Needed: the right-hand upright of a dispensing robot's bridge. It joins the base to a cross beam. Datum: y back from the column's front edge, z up from the bench, in mm; both neighbours bolt to its inner face.

- Base joint, up to z 115: four M8 bolts at y 27.5 and 67.5, z 48 and 98; two 6 mm dowels at y 47.5, z 48 and 98.
- Beam joint, from z 505: four M6 screws at y 64 and 92, z 515 and 615; two 4 mm dowels at y 46, z 513 and 617.
- A 3 mm hex key must reach a belt screw inside the beam at y 63.5, z 565, from outside.
- A cap closes the top at z 624 with two M4 screws.
- Nothing may stand out at the outer side.
- Load: 95 N sideways at beam height.
- The left upright should share its stock. Cables enter that one from the base through a 22 mm hole at y 47.5, z 73, and leave into the beam through a 16 mm hole at y 70, z 602.
- 300 a year.

Two uprights a robot use about 1.2 m of section, 360 m a year, so an extrusion die pays and spares milling hollows from solid. The section is 27 × 105 mm in 6063.

The inner wall is 8 mm thick because both joints clamp on it. Bolts enter through counterbores in the 4 mm outer wall, so their heads bear on the inner wall, stay below the surface and cannot crush the hollow section. Two webs, 8 mm thick, stiffen it and give the cap's M4 screws 2 mm of metal on each side.

With I about 142,000 mm⁴ and 390 mm free between the joints, 95 N moves the top by 95 × 390³ / (12 × 69,000 × 142,000) = 0.05 mm, if both ends are held.

Dowel holes slide over pins fixed in the neighbours, so the column finds its place before the bolts are tightened. A 6.6 mm hole through both walls admits the key. The two cable holes stay empty in this column; it has them because both columns are machined alike, one as the other's mirror image, but for the key's hole.

The model, in CadQuery:

```python
"""Right column."""

from math import radians, tan
import cadquery as cq

SIDES = (-1, 1)
PITCH = {3: 0.5, 4: 0.7, 5: 0.8, 6: 1.0, 8: 1.25}
TAP_DRILL = {3: 2.5, 4: 3.3, 5: 4.2, 6: 5.0, 8: 6.8}
CLEARANCE = {3: 3.4, 4: 4.5, 5: 5.5, 6: 6.6, 8: 9.0}
COUNTERBORE = {3: 6.5, 4: 8.0, 5: 10.0, 6: 11.0, 8: 15.0}
POINT_ANGLE = 140
LEAD_IN = 0.5
SLIP = 0.02
COLUMN_T = 27
COLUMN_D = 105
COLUMN_Y = 520
COLUMN_Z = (22, 624)
COLUMN_WALLS, COLUMN_WEBS, WEB_T = (8, 4, 5), (26, 79), 8  # inner, outer and end walls
SPACER_D = 95
JOINT_Y, JOINT_Z = COLUMN_Y + SPACER_D / 2, 73
BRIDGE_BOLTS = [(JOINT_Y + s * 20, JOINT_Z + t * 25) for s in SIDES for t in SIDES]
COLUMN_DOWELS = [(JOINT_Y, JOINT_Z + s * 25) for s in SIDES]
CABLE_BORE, BEAM_CABLE_AT, BEAM_CABLE_D = 22, (590, 602), 16
BEAM_Z = 565
X_SEAT_Y = 561
BEAM_SCREWS = [(y, BEAM_Z + s * 50) for y in (584, 612) for s in SIDES]
BEAM_DOWELS = [(X_SEAT_Y + 5, BEAM_Z + s * 52) for s in SIDES]
BED_T = 10
BEARING_608 = (8, 12.5, 22, 7)
IDLER_LIP = 1.5
IDLER_SLEEVE_L = 8
TENSION_W = IDLER_LIP + BEARING_608[3] + IDLER_SLEEVE_L / 2
CAP_SCREWS = [((COLUMN_T + 1) / 2, y) for y in COLUMN_WEBS]

inner, outer, end = COLUMN_WALLS
length = COLUMN_Z[1] - COLUMN_Z[0]
base = cq.Workplane("XY", origin=(0, 0, COLUMN_Z[0]))
outer_face = cq.Workplane("YZ", origin=(COLUMN_T, -COLUMN_Y, 0))  # points in y, z
inner_face = cq.Workplane("ZY", origin=(0, -COLUMN_Y, 0))  # points in z, y


def tapped(size, depth):
    """A blind thread, with its pilot drilled three pitches deeper."""
    r, pilot = size / 2, TAP_DRILL[size] / 2
    bottom = depth + 3 * PITCH[size]
    point = bottom + pilot / tan(radians(POINT_ANGLE / 2))
    return (
        cq.Workplane("XZ")
        .polyline([(0, 0), (r, 0), (r, -depth), (pilot, -depth), (pilot, -bottom), (0, -point)])
        .close()
        .revolve(360, (0, 0), (0, 1))
    )


def reamed(body, d, depth, points):
    """Holes reamed to diameter d from the inner face, with a lead-in."""
    return (
        body.copyWorkplane(inner_face)
        .pushPoints([(z, y) for y, z in points])
        .cskHole(d, d + 2 * LEAD_IN, 90, depth)
    )


# The extrusion's outline, its grooves and its three voids
column = (
    base.box(COLUMN_T, COLUMN_D, length, centered=False)
    .edges("|Z and <X").fillet(0.5)
    .edges("|Z and >X").fillet(2)
)
for y in (COLUMN_D - 14, 14):
    groove = base.polyline([(0, y + 2), (1.5, y + 1.2), (1.5, y - 1.2), (0, y - 2)]).close().extrude(length)
    column = column.cut(groove)

limits = [end, *[y + s * WEB_T / 2 for y in COLUMN_WEBS for s in SIDES], COLUMN_D - end]
for low, high in zip(limits[::2], limits[1::2]):
    void = (
        base.box(COLUMN_T - outer - inner, high - low, length, centered=False)
        .edges("|Z").fillet(2)
        .translate((inner, low, 0))
    )
    column = column.cut(void)

# Bolts and screws from the outer face
for size, points in ((8, BRIDGE_BOLTS), (6, BEAM_SCREWS)):
    column = (
        column.copyWorkplane(outer_face)
        .pushPoints(points)
        .cboreHole(CLEARANCE[size], COUNTERBORE[size], COLUMN_T - inner)
    )

# Cable holes and dowels from the inner face
column = column.copyWorkplane(inner_face).pushPoints([(JOINT_Z, JOINT_Y)]).hole(CABLE_BORE, inner + 1)
column = (
    column.copyWorkplane(inner_face)
    .pushPoints([(BEAM_CABLE_AT[1], BEAM_CABLE_AT[0])])
    .hole(BEAM_CABLE_D, COLUMN_T - outer - 1)
)
column = reamed(column, 6 + SLIP, inner + 1, COLUMN_DOWELS)
column = reamed(column, 4 + SLIP, inner + 1, BEAM_DOWELS)

for x, y in CAP_SCREWS:
    column = column.cut(tapped(4, 7).translate((x, y, COLUMN_Z[1])))

key_hole = (X_SEAT_Y + BED_T + TENSION_W, BEAM_Z)
column = column.copyWorkplane(outer_face).pushPoints([key_hole]).hole(CLEARANCE[6])  # lets a key reach the X tension screw

result = column
```
